The cover closes a servo's gear room, carries its output bearing and bolts it to a model plane. Datum: centre of the lower face, z up, mm.

- Case below: 22.8 × 11.8; its spigot is 21.1 × 10.1 × 0.5.
- Airframe: cut-out 23.5 × 12.5, Ø1.8 screws 28 apart in x.
- Case screws, Ø1.2 thread-forming, at (±10.15, ±4.65), tips at z = 4.1.
- Output axis x = 5.5: wheels Ø10.2 to z = 2.2 and Ø9.8 to 6.5, then a Ø7.8 hub; bearing 5 × 8 × 2 from z = 8.2, outer ring Ø7.1 inside.
- A Ø1.2 pin in the hub, z = 7.15, reaches 4.9 from the axis; stop it 90° either side of +x.
- Gear pin Ø1.2, x = −0.5, top z = 9.6; wheels Ø9.8 to z = 3.6, pinion Ø3.3 to 6.6.
- Label 6 × 10 × 0.1 over the motor, x = −7.1.
- The horn turns above z = 12.1.

Stall loads: 64 N on a stop, 53 N on the gear pin, 40 N on the bearing. We build 100,000 a year.

Bearing, gear pin and stops must agree in position, so all three are formed in one PA6-GF30 moulding, from the same core.

The bearing seat is 0.03 mm tight, and its shoulder touches only the outer ring. The gear pin enters a socket with 0.01 mm of play, 2.95 mm deep: 53 / (1.2 × 2.95) = 15 MPa. A curved core round that socket keeps its wall from becoming a thick lump. The stop pin runs in a half-round track whose two end faces are the stops.

Walls are 0.8 mm. The widest wheel wouldn't clear them, so the inside is relieved round the wheels by 0.2 mm. That leaves about 0.56 mm of wall, which is the thinnest place.

The mounting tabs are 2.2 mm thick, with holes slotted open to the ends. Screw pilots are 1 mm, so the 1.2 mm screws form about 3.6 mm of full thread. Two lobes, over the bearing and the gear pin, carry the height only where it is needed.

CAD program (build123d, mm):

```python
"""Top cover."""

from collections import namedtuple
from build123d import *

UP = (Align.CENTER, Align.CENTER, Align.MIN)
DRAFT = 0.6
CASE_L, CASE_W, CORNER_R = 23, 12, 1
CAP_H, MIDDLE_H, COVER_H, TURRET_H = 5.5, 11, 7, 4.1
LOWER_SEAM = CAP_H
UPPER_SEAM = LOWER_SEAM + MIDDLE_H
COVER_L, COVER_W, COVER_R = CASE_L - 0.2, CASE_W - 0.2, CORNER_R - 0.1
COVER_WALL = 0.8
FIT = 0.05  # play a side at the spigot; three times this beyond the stop pin's tip
GRIP = 0.03
PUSH_PLAY = 0.01  # of the gear pin in its socket
RIM_PLAY = 0.2
LEAD_IN = 0.3
SPIGOT_H = 0.5
DECK_TOP = UPPER_SEAM + SPIGOT_H
RELIEF_H = 0.6
TAB_SPAN, TAB_T, MOUNT_PITCH, MOUNT_D, MOUNT_SINK_D, SLOT_W = 32.6, 2.2, 28, 2, 2.3, 1.1
BEVEL_L, BEVEL_H, BEVEL_R = 0.9, 1.3, 0.6
BIG_LOBE_D, SMALL_LOBE_D, LOBE_EDGE_R, LOBE_BLEND_R, PAD_D, PAD_H = 11.6, 5.7, 0.3, 0.4, 2.6, 0.2
LOBE_ROOF, COVER_ROOF = 0.9, 1
LABEL_X, LABEL_L, LABEL_W, LABEL_R, LABEL_T = -7.1, 6, 10, 0.5, 0.1
SCREW_L = 20
SCREW_CLEAR_D = 1.3
SCREW_PILOT_D = 1
SCREW_X, SCREW_Y = CASE_L / 2 - 1.35, CASE_W / 2 - 1.35
SCREWS = [(sx * SCREW_X, sy * SCREW_Y) for sx in (-1, 1) for sy in (-1, 1)]
COVER_BOSS_R = 1.2
Gear = namedtuple("Gear", "module teeth shift addendum pressure_angle", defaults=[1, 20])
SHIFT = 0.45
STUB = 0.85
WHEEL_A = Gear(0.2, 47, -SHIFT)
WHEEL_B = Gear(0.2, 50, -SHIFT)
PINION_C, OUTPUT_WHEEL = Gear(0.3, 9, 0.2, STUB, 25), Gear(0.3, 31, -0.2, 1, 25)  # stouter teeth for the brass wheel
FACE_A, FACE_B, FACE_C, FACE_OUT = 0.7, 0.8, 1.1, 2.5
WHEEL_GAP = 0.35
END_PLAY = 0.05
BREAK = 0.1
NOSE_H = 0.1
WELL_DEPTH = 0.4
THRUST_H = 0.15
WELL_FLOOR = DECK_TOP - WELL_DEPTH
OUTPUT_X = 5.5
PIN_X = OUTPUT_X - PINION_C.module * (PINION_C.teeth + OUTPUT_WHEEL.teeth) / 2
Z_A = WELL_FLOOR + THRUST_H + END_PLAY
Z_B = Z_A + FACE_A + WHEEL_GAP
Z_C = Z_B + FACE_B + WHEEL_GAP
Z_OUT = Z_C + FACE_C + WHEEL_GAP
GEAR_C_L = Z_OUT + FACE_OUT + END_PLAY + NOSE_H - Z_C
PIN_D, PIN_L, PIN_BOSS_D, PIN_SUNK = 1.2, 12, 2.9, 2.5
PIN_Z = WELL_FLOOR - PIN_SUNK
TURRET_TOP = UPPER_SEAM + COVER_H + TURRET_H
BEARING_BORE = 5
BEARING_D = 8
BEARING_W = 2
OUTER_RING_D = 7.1
BEARING_Z = TURRET_TOP - LOBE_ROOF - BEARING_W
STOP_PIN_D = 1.2
STOP_PIN_REACH = 4.9
STOP_Z = Z_C + GEAR_C_L + END_PLAY


def tip_d(gear):
    return gear.module * (gear.teeth + 2 * gear.addendum + 2 * gear.shift)


def corners(radius, z=0):
    """The four corners of the case, each rounded about its screw."""
    with BuildSketch(Plane.XY.offset(z), mode=Mode.PRIVATE) as sketch:
        with GridLocations(2 * SCREW_X + 4, 2 * SCREW_Y + 4, 2, 2):
            RectangleRounded(4 + 2 * radius, 4 + 2 * radius, radius)
    return sketch.sketch


def room(length, width, boss_r, z=0):
    """The inside of a case part, between its four screw bosses."""
    with BuildSketch(Plane.XY.offset(z), mode=Mode.PRIVATE) as sketch:
        Rectangle(length, width)
        add(corners(boss_r), mode=Mode.SUBTRACT)
    return sketch.sketch


top, ceiling = COVER_H + TURRET_H, COVER_H - COVER_ROOF
stop_z, seat_z = STOP_Z - UPPER_SEAM, BEARING_Z - UPPER_SEAM
track_r, small_r = STOP_PIN_REACH + 3 * FIT, SMALL_LOBE_D / 2 - COVER_WALL
with BuildPart() as cover:
    with BuildSketch():
        RectangleRounded(COVER_L, COVER_W, COVER_R)
    extrude(amount=COVER_H, taper=DRAFT)
    with BuildSketch(Plane.XZ) as side:
        end = -COVER_L / 2
        Polygon((end, 0), (-end, 0), (-end, COVER_H), (end + BEVEL_L, COVER_H), (end, COVER_H - BEVEL_H), align=None)
        fillet(side.vertices().group_by(Axis.Y)[-1].sort_by(Axis.X)[0], BEVEL_R)
    extrude(amount=CASE_W, both=True, mode=Mode.INTERSECT)
    # Mounting tabs
    with BuildSketch():
        RectangleRounded(TAB_SPAN, COVER_W, COVER_R)
    extrude(amount=TAB_T, taper=DRAFT)
    with BuildSketch():
        with PolarLocations(MOUNT_PITCH / 2, 2):
            Circle(MOUNT_D / 2)
            Rectangle(TAB_SPAN - MOUNT_PITCH, SLOT_W, align=(Align.MIN, Align.CENTER))
    extrude(amount=TAB_T, mode=Mode.SUBTRACT)
    with Locations((0, 0, TAB_T)), PolarLocations(MOUNT_PITCH / 2, 2):
        CounterSinkHole(MOUNT_D / 2, MOUNT_SINK_D / 2, TAB_T, 90)
    # Turret, with its pad over the gear pin
    with BuildPart() as turret:
        for x, d in ((OUTPUT_X, BIG_LOBE_D), (PIN_X, SMALL_LOBE_D)):
            with BuildSketch(Plane((x, 0, COVER_H))):
                Circle(d / 2)
            extrude(amount=TURRET_H, taper=DRAFT)
        fillet([edge for edge in turret.edges() if edge.bounding_box().size.Z > 1 and abs(edge.center().Y) > 1], LOBE_BLEND_R)
        fillet(turret.edges().group_by(Axis.Z)[-1], LOBE_EDGE_R)
    with Locations((PIN_X, 0, top)):
        Cylinder(PAD_D / 2, PAD_H, align=UP)
    chamfer(cover.edges().group_by(Axis.Z)[-1], BREAK)
    with BuildSketch(Plane((LABEL_X, 0, COVER_H))):
        RectangleRounded(LABEL_L + 0.3, LABEL_W + 0.3, LABEL_R)
    extrude(amount=-1.5 * LABEL_T, mode=Mode.SUBTRACT)
    # Gear room, relieved round the rims of the wheels
    with BuildPart(mode=Mode.SUBTRACT):
        extrude(room(COVER_L - 2 * COVER_WALL, COVER_W - 2 * COVER_WALL, COVER_BOSS_R), ceiling, taper=DRAFT)
        with BuildSketch(Plane.XZ):
            Polygon((end, ceiling - 2 * BEVEL_H), (end + 2 * BEVEL_L, ceiling), (end, ceiling), align=None)
        extrude(amount=CASE_W, both=True, mode=Mode.SUBTRACT)
        with Locations((PIN_X, 0, ceiling)):
            Cylinder(small_r, stop_z - ceiling, align=UP)
        for x, wheel, height in ((PIN_X, WHEEL_A, Z_OUT), (OUTPUT_X, WHEEL_B, Z_C), (OUTPUT_X, OUTPUT_WHEEL, STOP_Z)):
            with Locations((x, 0, 0)):
                Cylinder(tip_d(wheel) / 2 + RIM_PLAY, height - UPPER_SEAM, align=UP)
    # Track of the stop pin; its two end faces are the stops
    with BuildSketch(Plane((OUTPUT_X, 0, stop_z))):
        Circle(track_r)
        split(bisect_by=Plane.YZ.offset(-STOP_PIN_D / 2))
        Circle(BEARING_D / 2 + BREAK)
    extrude(amount=seat_z - stop_z, mode=Mode.SUBTRACT)
    # Bearing seat, whose shoulder touches the outer ring only
    seat_r, shoulder_z = (BEARING_D - GRIP) / 2, seat_z + BEARING_W
    with BuildSketch(Plane.XZ.shift_origin((OUTPUT_X, 0, 0))):
        Polygon((0, seat_z), (seat_r + BREAK, seat_z), (seat_r, seat_z + LEAD_IN), (seat_r, shoulder_z),
                (OUTER_RING_D / 2, shoulder_z), (OUTER_RING_D / 2, shoulder_z + BREAK),
                (BEARING_BORE / 2 + BREAK, shoulder_z + BREAK), (BEARING_BORE / 2 + BREAK, top), (0, top), align=None)
    revolve(axis=Axis((OUTPUT_X, 0, 0), (0, 0, 1)), mode=Mode.SUBTRACT)
    # Socket of the gear pin, and the core round its boss
    with BuildSketch(Plane((PIN_X, 0, stop_z))):
        SlotArc(Edge.make_circle((small_r + PIN_BOSS_D / 2) / 2, start_angle=90, end_angle=270), small_r - PIN_BOSS_D / 2 - 0.04)
    extrude(amount=top - LOBE_ROOF - stop_z, mode=Mode.SUBTRACT)
    with Locations(Location((PIN_X, 0, stop_z), (180, 0, 0))):
        CounterSinkHole((PIN_D + PUSH_PLAY) / 2, PIN_D / 2 + BREAK, PIN_Z + PIN_L + WHEEL_GAP - STOP_Z, 90)
    with Locations(*SCREWS), Locations(Rot(180, 0, 0)):
        CounterSinkHole(SCREW_PILOT_D / 2, SCREW_CLEAR_D / 2, RELIEF_H + SCREW_L + 0.6 - UPPER_SEAM, 45)

result = cover.part
```
